Between a turning shaft and the neck that holds it, water must stay out and a gas fill of 1 bar must stay in. Design the ring that carries the seal.

The shaft is 20 in diameter there, hard anodised, and turns slowly, up to 36 degrees/s, in both directions. The aluminium neck has a counterbore of 28, 4 deep from its front face. Behind it, 0.5 further in, lies a 17 x 26 x 5 ball bearing, which has to be fitted from the front before your ring goes in. The shaft may shift by a few hundredths, and must not touch the ring.

Test depth is 10 m of water. Quantity: 150 a year.

Pressure can come from either side: at the surface the gas presses outward with 1 bar; at 10 m the water's 0.98 bar just about balances it, but presses inward if the gas has leaked away. A lip seal works best one way and needs more than 4 mm of length, so I use an X-ring of 1.78 section, which seals both ways on a slow shaft.

Its groove is 2 wide and 23.2 in diameter, in the middle of the 4 mm length, with a 1 mm lip at each side. The ring is squeezed from 1.78 to 1.6, about 10 %, which keeps drag low. The bore of 20.2 leaves 0.1 all round the shaft.

The outside is 27.95, so a film of bonding compound in the 28 counterbore both holds and seals the bush. That saves an O-ring and screws, for which there is no room.

It is turned from 6061-T6, like the neck, so the two expand together. Groove and outside are cut in one chucking and stay concentric.

CAD program (CadQuery, mm):

```python
"""Pan seal bush."""

import cadquery as cq

X_GROOVE = (2, 1.6)
X_GAP = 0.2
SLIP = 0.05  # play of a spigot in its bore
NECK_FRONT = 73
PAN_TRACK_D, PAN_BUSH_D, PAN_BUSH_Z = 20, 28, NECK_FRONT - 4


def x_ring_groove(shaft, z):
    """The groove in a bore along Z, about the height given."""
    return (
        cq.Workplane("XY", origin=(0, 0, z - X_GROOVE[0] / 2))
        .circle(shaft / 2 + X_GROOVE[1])
        .extrude(X_GROOVE[0])
    )


def sleeve(bore, d, length, edge=0.3):
    return (
        cq.Workplane("XY")
        .circle(d / 2)
        .extrude(length)
        .edges("%CIRCLE")
        .chamfer(edge)
        .faces(">Z")
        .workplane()
        .hole(bore)
    )


def seal_bush(shaft, d, length, ring):
    """Bonded into its bore, which the compound seals; the groove takes an X-ring."""
    return sleeve(shaft + X_GAP, d - SLIP, length).cut(x_ring_groove(shaft, ring))


PAN_BUSH_L = NECK_FRONT - PAN_BUSH_Z

result = seal_bush(PAN_TRACK_D, PAN_BUSH_D, PAN_BUSH_L, PAN_BUSH_L / 2)
```
